- Cylinder and mount of a small air gripper; 8 bar, 4,000 a year.
- Heights from the base, x from the axis. Room: 23 x 12 mm.
- Piston seal: 6 mm, working at 8.8 to 12.7.
- Air: two M3 fittings; lower chamber fed at 7.5, upper at 15.7, throttled to 0.4 mm.
- Plug: 7.9 mm flange from 1.7 to 2.7, then 6.5 mm to 5.8, with an O-ring needing a 6.6 mm seat. Ring DIN 472 8 x 0.8 at 0.9.
- Retainer: 5.7 mm flange from 17.7 to 18.5, then 5.02 mm to 20.7, pressed in. Behind it a 3 x 5 x 1.5 rod seal with 0.2 end play.
- Rod: 2.94 mm, leaving at the top.
- Head: 5 mm channel from 25.2 to 30.05, held by 2 mm pins at x ±7.7, height 27.6.
- Machine: two M3 screws 13 mm apart, from either side.
- Two 3.8 mm C-slot switches.

The head's 5 mm channel asks for a tongue of 4.95 mm, and a 6 mm bore cannot pass through that. So everything but the rod enters from the base. Bore, 5 mm gland and 3 mm guide are reamed in one set-up to share an axis, and the guide is 7.6 mm long.

I cut the body from extruded 6063-T6, mill it and anodise it, which gives the bore a hard surface. It is 20 x 10 mm. The bore stays 6.6 mm wide to 8.1 mm, so the seal's lips pass the lower orifice untouched.

The switch grooves lie in one narrow face, 4.7 mm apart and 3.9 mm wide inside, which leaves 0.7 mm of wall outside them. The ports take the other face. The M3 threads sit at 21.6 mm, above the grooves' ends. One pin hole in the tongue is round and the other a 2.2 mm slot, to take up pitch error.

The part in FreeCAD (millimetres):

```python
"""Body."""

import math
import FreeCAD as App
import Part
from FreeCAD import Vector

M3, M3_PITCH = 3, 0.5
M3_SINK_D = 3.4
DRILL_POINT = 140
REAM_STOCK, REAM_SHORT = 0.2, 0.6  # the last of a blind reamed bore stays as drilled
LEAD_IN = 0.3  # chamfer where one piece enters another
SEAL_LEAD, SEAL_LEAD_ANGLE = 0.5, 30  # taper that a seal slides over
SEAL_LEAD_SLOPE = math.tan(math.radians(SEAL_LEAD_ANGLE))
SEAL_LEAD_RISE, SEAT_LEAD_RISE = SEAL_LEAD * SEAL_LEAD_SLOPE, LEAD_IN * SEAL_LEAD_SLOPE
WIDTH, THICKNESS, BODY_H = 20, 10, 30
HEAD_Z, SEAM = 25.2, 0.05  # the seam runs round shoulders and tongue: the fixing pins alone set the head's height
SHOULDER_Z = HEAD_Z - SEAM
CROWN_W, CROWN_DROP, CROWN_R, CORNER_R = 1, 0.25, 6, 0.3  # the wide faces ease into the long edges
CHANNEL_W, TONGUE_PLAY, TONGUE_CHAMFER = 5, 0.05, 0.15  # the channel's mouth has the same chamfer
TONGUE_T, TONGUE_H = CHANNEL_W - TONGUE_PLAY, BODY_H - SHOULDER_Z
MOUNT_PITCH, MOUNT_Z = 13, 21.6  # two M3 threads; they run right through, and the back is like the front
GROOVE_PITCH, GROOVE_L = 4.7, 19
GROOVE_MOUTH_W, GROOVE_CHAMFER = 3.1, 0.15
GROOVE_W, GROOVE_LIP = 3.9, 1.9
GROOVE_DEPTH, GROOVE_END_Z = 5.1, 18.8
UNDERCUT_R = 0.75  # their corners are round
UNDERCUT_L, GROOVE_END_D = 14.8, 3.85  # beyond the end mill's reach they run on as round holes
GROOVE_FLOOR_X = GROOVE_DEPTH - WIDTH / 2
PORT_OPEN_Z, PORT_CLOSE_Z = 7.5, 15.7
PORT_THREAD_L, PORT_DRILL_L = 4, 5.2
ORIFICE_D = 0.4  # a fixed throttle: it sets the stroke times and the speed at the stops. No seal touches it
PIN_D = 2
PIN_SINK_D = 2.6
FIX_PITCH, FIX_RISE = 15.4, 2.4
FIX_SLOT_L = 2.2  # the tongue has one H7 hole, and one slot that takes up the error of pitch
FIX_Z = HEAD_Z + FIX_RISE
OPEN_TRAVEL, SHUT_TRAVEL = 1.6, 0.3
BORE_D, GUIDE_D, GLAND_D = 6, 3, 5  # all reamed H7 in one set-up
ROD_SEAL_H = 1.5
SEAL_END_PLAY = 0.2
RELIEF_D, RELIEF_Z = 6.6, 8.1
RING_BORE_D, RING_T, RING_GROOVE_D, RING_GROOVE_W = 8, 0.8, 8.4, 0.9
RING_Z = 0.9
PLUG_Z = RING_Z + RING_T
PLUG_FLANGE_T = 1
PLUG_L = 4.1
PLUG_END_PLAY = 0.15  # lets the ring snap in; air then seats the plug on it, and its seal keeps it there
PLUG_SEAT_Z = PLUG_Z + PLUG_FLANGE_T + PLUG_END_PLAY
PISTON_Z = PLUG_Z + PLUG_L + SHUT_TRAVEL
PISTON_L = 8
WASHER_T = 1.2
WASHER_Z = PISTON_Z + PISTON_L
BUMPER_T = 0.8
ROD_Z = WASHER_Z + WASHER_T
RETAINER_Z = ROD_Z + BUMPER_T + OPEN_TRAVEL
RETAINER_L = 3
RETAINER_FLANGE_T = 0.8
BORE_TOP_Z = RETAINER_Z + RETAINER_FLANGE_T
GLAND_TOP_Z = RETAINER_Z + RETAINER_L + ROD_SEAL_H + SEAL_END_PLAY
X, Y, Z = Vector(1, 0, 0), Vector(0, 1, 0), Vector(0, 0, 1)


def pair(pitch, height):
    return [(-pitch / 2, height), (pitch / 2, height)]


def upright(shape):
    """The long edges that rise along z."""
    return [e for e in shape.Edges if e.BoundBox.ZLength > 1]


def slot(centre, along, across, length, width):
    """The face of a slot with round ends."""
    tip = along * (length / 2)
    a, b = along * ((length - width) / 2), across * (width / 2)
    return Part.Face(Part.Wire([
        Part.LineSegment(centre - a - b, centre + a - b).toShape(),
        Part.Arc(centre + a - b, centre + tip, centre + a + b).toShape(),
        Part.LineSegment(centre + a + b, centre - a + b).toShape(),
        Part.Arc(centre - a + b, centre - tip, centre - a - b).toShape(),
    ]))


def sink(d, point, direction, angle=90):
    """A cone that narrows from its mouth at the point to its tip."""
    return Part.makeCone(d / 2, 0, d / 2 / math.tan(math.radians(angle / 2)), point, direction)


def through_hole(d, sink_d, x, z, thickness):
    """A hole from front to back of a slab that stands upright about y = 0, countersunk on both faces."""
    front, back = Vector(x, -thickness / 2, z), Vector(x, thickness / 2, z)
    return [Part.makeCylinder(d / 2, thickness, front, Y), sink(sink_d, front, Y), sink(sink_d, back, -Y)]


def reamed_end(d, z):
    drilled = (d - REAM_STOCK) / 2
    return (d / 2, z - REAM_SHORT), (drilled, z - REAM_SHORT), (drilled, z)


def behind_lip(r):
    """The x of a circle's centre that touches an undercut's wall and runs through the edge of its lip."""
    step = (GROOVE_W - GROOVE_MOUTH_W) / 2
    return GROOVE_LIP + math.sqrt(step * (2 * r - step)) - WIDTH / 2


def body_bar(length):
    """The extruded bar from which the body is cut."""
    x, y = WIDTH / 2, THICKNESS / 2
    right = [(x - CROWN_W, -y), (x, CROWN_DROP - y), (x, y - CROWN_DROP), (x - CROWN_W, y)]
    points = [Vector(u, v, 0) for u, v in right + [(-u, -v) for u, v in right]]
    bar = Part.Face(Part.makePolygon(points + points[:1])).extrude(Z * length)
    rows = [e for e in upright(bar) if abs(e.CenterOfMass.y) > y - CROWN_DROP / 2]
    bar = bar.makeFillet(CROWN_R, rows)
    columns = [e for e in upright(bar) if abs(e.CenterOfMass.x) > x - 0.01]
    return bar.makeFillet(CORNER_R, columns)


tongue = Part.makeBox(WIDTH, TONGUE_T, TONGUE_H, Vector(-WIDTH / 2, -TONGUE_T / 2, SHOULDER_Z))
top_edges = [e for e in tongue.Edges if e.CenterOfMass.z > BODY_H - 0.01 and e.BoundBox.XLength > 1]
tongue = tongue.makeChamfer(TONGUE_CHAMFER, top_edges)
body = body_bar(SHOULDER_Z).fuse(tongue).removeSplitter()

# From the base up: ring groove, plug seat, relief, bore, seal gland and rod guide
profile = [
    (0, 0), (RING_BORE_D / 2 + SEAT_LEAD_RISE, 0), (RING_BORE_D / 2, LEAD_IN),
    (RING_BORE_D / 2, RING_Z), (RING_GROOVE_D / 2, RING_Z),
    (RING_GROOVE_D / 2, RING_Z + RING_GROOVE_W), (RING_BORE_D / 2, RING_Z + RING_GROOVE_W),
    (RING_BORE_D / 2, PLUG_SEAT_Z),
    (RELIEF_D / 2 + SEAL_LEAD_RISE, PLUG_SEAT_Z), (RELIEF_D / 2, PLUG_SEAT_Z + SEAL_LEAD),
    (RELIEF_D / 2, RELIEF_Z), (BORE_D / 2, RELIEF_Z + (RELIEF_D - BORE_D) / 2 / SEAL_LEAD_SLOPE),
    *reamed_end(BORE_D, BORE_TOP_Z),
    (GLAND_D / 2 + SEAT_LEAD_RISE, BORE_TOP_Z), (GLAND_D / 2, BORE_TOP_Z + LEAD_IN),
    (GLAND_D / 2, GLAND_TOP_Z), (GUIDE_D / 2, GLAND_TOP_Z),
    (GUIDE_D / 2, BODY_H - LEAD_IN), (GUIDE_D / 2 + LEAD_IN, BODY_H), (0, BODY_H),
    (0, 0),
]
bore = Part.Face(Part.makePolygon([Vector(r, 0, z) for r, z in profile]))
body = body.cut(bore.revolve(Vector(0, 0, 0), Z, 360))

# Sensor grooves: mouths with round upper ends, their chamfers, and the undercuts behind the lips
rows = [y for y, _ in pair(GROOVE_PITCH, 0)]
for y in rows:
    mouth = slot(Vector(-WIDTH / 2, y, 0), Z, Y, 2 * GROOVE_L, GROOVE_MOUTH_W)
    body = body.cut(mouth.extrude(X * (GROOVE_DEPTH / 2)))
reach = (GROOVE_PITCH + GROOVE_W) / 2
rims = [e for e in body.Edges
        if e.BoundBox.XMax < 0.01 - WIDTH / 2
        and 1 < e.CenterOfMass.z < GROOVE_L + 1
        and abs(e.CenterOfMass.y) < reach]
body = body.makeChamfer(GROOVE_CHAMFER, rims)
undercut_h = GROOVE_FLOOR_X - behind_lip(UNDERCUT_R) + UNDERCUT_R
for y in rows:
    undercut = Part.makeBox(undercut_h, GROOVE_W, UNDERCUT_L,
                            Vector(GROOVE_FLOOR_X - undercut_h, y - GROOVE_W / 2, 0))
    body = body.cut(undercut.makeFillet(UNDERCUT_R, upright(undercut)))
    body = body.cut(Part.makeCylinder(GROOVE_END_D / 2, GROOVE_END_Z - UNDERCUT_L,
                                      Vector(behind_lip(GROOVE_W / 2), y, UNDERCUT_L)))

# Mounting threads
for x, z in pair(MOUNT_PITCH, MOUNT_Z):
    for tool in through_hole(M3, M3_SINK_D, x, z, THICKNESS):
        body = body.cut(tool)

# Hole and slot for the fixing pins
for tool in through_hole(PIN_D, PIN_SINK_D, -FIX_PITCH / 2, FIX_Z, TONGUE_T):
    body = body.cut(tool)
front = Vector(FIX_PITCH / 2, -TONGUE_T / 2, FIX_Z)
body = body.cut(slot(front, X, Z, FIX_SLOT_L, PIN_D).extrude(Y * TONGUE_T))
body = body.cut(sink(PIN_SINK_D, front, Y))
body = body.cut(sink(PIN_SINK_D, front + Y * TONGUE_T, -Y))

# Air ports: the lower opens the jaws, the upper closes them
core = M3 - M3_PITCH
for z in (PORT_OPEN_Z, PORT_CLOSE_Z):
    face = Vector(WIDTH / 2, 0, z)
    drill_end = Vector(WIDTH / 2 - PORT_DRILL_L, 0, z)
    for tool in (
        Part.makeCylinder(M3 / 2, PORT_THREAD_L, face, -X),
        sink(M3_SINK_D, face, -X),
        Part.makeCylinder(core / 2, PORT_DRILL_L, face, -X),
        sink(core, drill_end, -X, DRILL_POINT),
        Part.makeCylinder(ORIFICE_D / 2, WIDTH / 2 - PORT_DRILL_L, drill_end, -X),
    ):
        body = body.cut(tool)

result = body
Part.show(result)
```
